This part is the striking face of a children's tambourine. It is struck by hand with up to 150 N, and rubbed with a thumb to make a roll, so the thumb must not simply slide.

It closes one end of a wooden hoop, 200 mm outside diameter with a 6 mm wall, whose top edge has 1.5 mm radii. Measured down from the top edge, a 13 mm trim band will be glued round the outside from 3 to 16 mm. It has to hide the lower edge of your part and also hold on some bare wood. Openings in the wall begin at 17.5 mm.

We want a note near 200 Hz with no tuning hardware, since the whole instrument must stay light and cheap. Rooms vary from dry to damp. We need 50,000 a year, fitted by hand on simple jigs.

With no hardware allowed, the material has to tighten itself. Raw sheepskin does: it is soaked, pulled down over the glued hoop, clamped, dried and trimmed there. Its surface also gives a rubbing thumb some grip.

I draw it at its dry free size, 0.1 mm smaller in radius than the hoop. Held out by that 0.1 %, at about 2 GPa, a 0.25 mm skin pulls with some 700 N/m, which should sound near 200 Hz. Samples must confirm the note and the 150 N blow.

The skirt is 14 mm deep. Its glue then carries the pull at under 0.06 MPa, and the trim band still has 2 mm of wood below the cut edge. The corner follows the hoop's 1.5 mm radius, so the skin bends over no sharp edge.

The price of this choice is that damp air will slacken it.

The part in OpenSCAD (millimetres):

```openscad
/*
Head. At its free size, so the skirt presses into the hoop. Its origin is the middle of the skin's underside.
*/

$fn = 96;

HOOP_D = 200;
EDGE_R = 1.5;
HOOP_R = HOOP_D / 2;
SKIN = 0.25;
SKIRT = 14;
PRELOAD = 0.1; // the dry skin's free radius is so much under the hoop's: a pull of about 700 N/m and a note near 200 Hz

FREE_R = HOOP_R - PRELOAD;
ARC_STEP = 3.75; // degrees

// a point on the rounded edge, at radius r about its centre
function edge_point(r, a) = [FREE_R - EDGE_R + r * cos(a), -EDGE_R + r * sin(a)];

module profile() {
    polygon(concat(
        [[0, 0], [0, SKIN]],
        [for (a = [90 : -ARC_STEP : 0]) edge_point(EDGE_R + SKIN, a)],
        [[FREE_R + SKIN, -SKIRT], [FREE_R, -SKIRT]],
        [for (a = [0 : ARC_STEP : 90]) edge_point(EDGE_R, a)]
    ));
}

module head() {
    rotate_extrude($fn = 360)
        profile();
}

head();
```
